On a sprue picker, a cable chain hangs from an upright steel plate, 4 mm thick, which is welded to the end of an 8 mm thick horizontal steel arm. This small part stiffens that corner from below. The plate reaches 14 mm below the arm. The arm's straight edge meets the plate at 44° and is 58 mm long; a tube tie passes through that edge 34 mm back from the plate. The corner gets shocks of up to 100 N from the chain at each end of the stroke. It will be powder coated with its neighbours, 300 sets a year.

The corner sees little force but many shocks, so a small rib is enough. It is 18 mm long under the arm and 12 mm deep at the plate. That keeps it 2 mm above the plate's lower edge and 16 mm short of the tube tie.

Both ends are blunt, 2 mm at the bottom and 1 mm at the tip, because a sharp point would burn away in welding. Between them the free edge is hollowed with an 8 mm radius, so the rib fades out toward the tip instead of ending in a step.

It is laser-cut from 4 mm S235, the same sheet as the plate, so both come off one nest. Tumbling breaks the edges before the rib is welded to the arm and the plate and the whole bracket is coated.

The rib lies flush with the arm's slanted edge, but its end is cut square. So it touches the plate only along its outer face, and at its inner face it stands 4 × sin 46° = 2.9 mm off. The weld to the plate therefore fills this wedge from the inner side, over the full 12 mm; with a weld under the arm alone the rib would hardly stiffen the corner. The blank itself stays square, because the wedge already makes a 46° weld groove, open to the side where the torch has room. The model still lacks this weld.

The part in OpenSCAD (millimetres):

```openscad
// Chain gusset.

$fn = 96;

GUSSET = [18, 12];
CHAIN_PLATE_T = 4;

length = GUSSET[0];
drop = GUSSET[1];
inner_r = 8;

// The end at x = 0 is cut square; the weld to the plate fills the wedge there from the z = 4 side
linear_extrude(height = CHAIN_PLATE_T)
    offset(r = -inner_r) offset(delta = inner_r)
        polygon([[0, 0], [0, -drop], [2, -drop], [6, -4], [length, -1], [length, 0]]);
```
